- Clamps a machine's bracket against the shoulder of an air cylinder's end cover.
- Datum: the shoulder. From it stands an M26 x 1.5 nose, 13 mm long, with full thread from 2.5 to 11.8 mm.
- The bracket plate is up to 4 mm thick with a 26 mm hole.
- Room ends 20 mm from the datum.
- The cylinder can jerk at its bracket with up to 440 N along the axis.
- Fitters use an ordinary open spanner, and either face may go against the bracket.
- Dusty packing halls, 0 to 50 °C. 6,000 are needed each year.

A slice of 32 mm hexagon bar already has its spanner flats, so only the bore, thread, faces and chamfers are turned. Free-cutting steel suits that work, and nickel plating keeps rust off.

The nut is 8 mm thick. On the thickest bracket it ends 12 mm from the shoulder, inside the 13 mm nose, with about five turns engaged. The hexagon leaves 3 mm of steel outside the thread at the flats.

The corners are chamfered at 15 degrees on both sides, down to a flat face of 31.5 mm, so it can go on either way round. That face has about 223 mm² inside its edges, so 440 N presses on the bracket with 2 MPa.

The model, in CadQuery:

```python
"""Mounting nut. z = 0 is its face against the bracket, not the cover's shoulder."""

from math import cos, radians, tan
import cadquery as cq

EDGE = 0.3  # broken edge
NOSE_D = 26
NUT_AF, NUT_T = 32, 8
NUT_FACE_D, NUT_CHAMFER_ANGLE = 31.5, 15


af = NUT_AF
t = NUT_T
d = NOSE_D
face_d = NUT_FACE_D
angle = NUT_CHAMFER_ANGLE

corner = af / 2 / cos(radians(30)) + EDGE
drop = (corner - face_d / 2) * tan(radians(angle))
envelope = (
    cq.Workplane("XZ")
    .polyline([(0, 0), (face_d / 2, 0), (corner, drop), (corner, t - drop), (face_d / 2, t), (0, t)])
    .close()
    .revolve(360, (0, 0, 0), (0, 1, 0))
)
nut = (
    cq.Workplane("XY")
    .polygon(6, af / cos(radians(30)))
    .extrude(t)
    .intersect(envelope)
    .faces(">Z")
    .workplane(origin=(0, 0, t))
    .hole(d)
    .edges(cq.selectors.RadiusNthSelector(0))
    .chamfer(EDGE)
)

result = nut
```
